Support one end of the crankshaft that lifts the robot's load. The same piece holds two switches that report the crank's end positions. One a robot, 3,000 a year.

Datum: shaft axis, at the block's mid-plane.

- Shaft 35 mm, in a bought flanged bush: 39 mm outside, 26 long with its 2 mm flange.
- The crank's web turns 15 mm outward of the mid-plane.
- The chassis pad lies 28 mm below the axis, with M10 threads at ±64 mm along it and 8 mm locating holes at ±30.
- Two M12 switches at shaft height, ±42 mm, facing the web.

The worst pull is 11.7 kN along the pad, with 2.3 kN upward, when the load stands off centre. The shaft makes half a turn in 3 s, unlubricated.

The pull is nearly level and low, so the block is long and flat. Turning over its feet it makes 11.7 kN x 28 mm = 328 N m; across 128 mm that puts 2.6 kN on an M10 screw, and the upward pull adds 1.2, which is light. The push along the pad goes into two 8 mm pins in the base, so the screws take no shear.

I cut the outline from 30 mm S355 plate and mill the base and the bore, which fixes the shaft's height. Both faces are milled too, to 25 mm, as rolled plate can be 1 mm over and the flange would then rub on the web. The outer face is then 12.5 mm out, the bush's flange adds 2, and 0.5 mm remains to the web. The bush's 24 mm barrel fits inside, at 11,700/(35 x 24) = 14 MPa.

The feet are 22 mm high. Shoulders beside the bore carry the switches in holes tapped M12 x 1, drawn plain at 12 mm. The web runs 2.5 mm from the block's face, too close for a nut, so the thread holds each switch and one nut locks it on the inner face. Above the bore 6.5 mm of steel is enough, as little of the load runs upward. The block is zinc-plated, with the fits masked.

The model, in CadQuery:

```python
"""Bearing block."""

import cadquery as cq

CRANK_Z = 96
LEAD_IN = 0.5
BLOCK_T = 25
BLOCK_Z = 68
BLOCK_FOOT = 22
BLOCK_R = 27
BLOCK_BORE = 39
BLOCK_FEET = (-64, 64)
BLOCK_DOWELS = (-30, 30)
SWITCH_OFF = 42  # lift switches, each side of the crankshaft
CLEAR = {3: 3.4, 4: 4.5, 5: 5.5, 6: 6.6, 8: 9, 10: 11}


def rounded(corners, thickness):
    """A plate about z = 0, its outline through (x, y, corner radius)."""
    plate = cq.Workplane("XY").polyline([c[:2] for c in corners]).close().extrude(thickness / 2, both=True)
    for x, y, r in corners:
        if r:
            plate = plate.edges("|Z").edges(cq.selectors.NearestToPointSelector((x, y, 0))).fillet(r)
    return plate


BLOCK_BASE = BLOCK_Z - CRANK_Z


def bearing_block_blank():
    end, lug, side = BLOCK_FEET[1] + 12, BLOCK_BASE + BLOCK_FOOT, SWITCH_OFF + 11
    half = [(end, BLOCK_BASE, 0), (end, lug, 2), (side, lug, 2), (side, 12, 4), (BLOCK_R, 12, 5), (12, BLOCK_R - 1, 15)]
    return rounded(half + [(-x, y, r) for x, y, r in half[::-1]], BLOCK_T)


block = (
    bearing_block_blank()
    .faces(">Z")
    .workplane(origin=(0, 0, 0))
    # reamed bore with a lead-in
    .pushPoints([(0, 0)])
    .cskHole(BLOCK_BORE, BLOCK_BORE + 2 * LEAD_IN, 90)
    .pushPoints([(-SWITCH_OFF, 0), (SWITCH_OFF, 0)])
    .hole(12)
    # screws and dowels, up from the base
    .copyWorkplane(cq.Workplane("XZ", origin=(0, BLOCK_BASE, 0)))
    .pushPoints([(x, 0) for x in BLOCK_FEET])
    .hole(CLEAR[10], BLOCK_FOOT)
    .copyWorkplane(cq.Workplane("XZ", origin=(0, BLOCK_BASE, 0)))
    .pushPoints([(x, 0) for x in BLOCK_DOWELS])
    .cboreHole(7.8, 8, 11, 12.5)
)

result = block
```
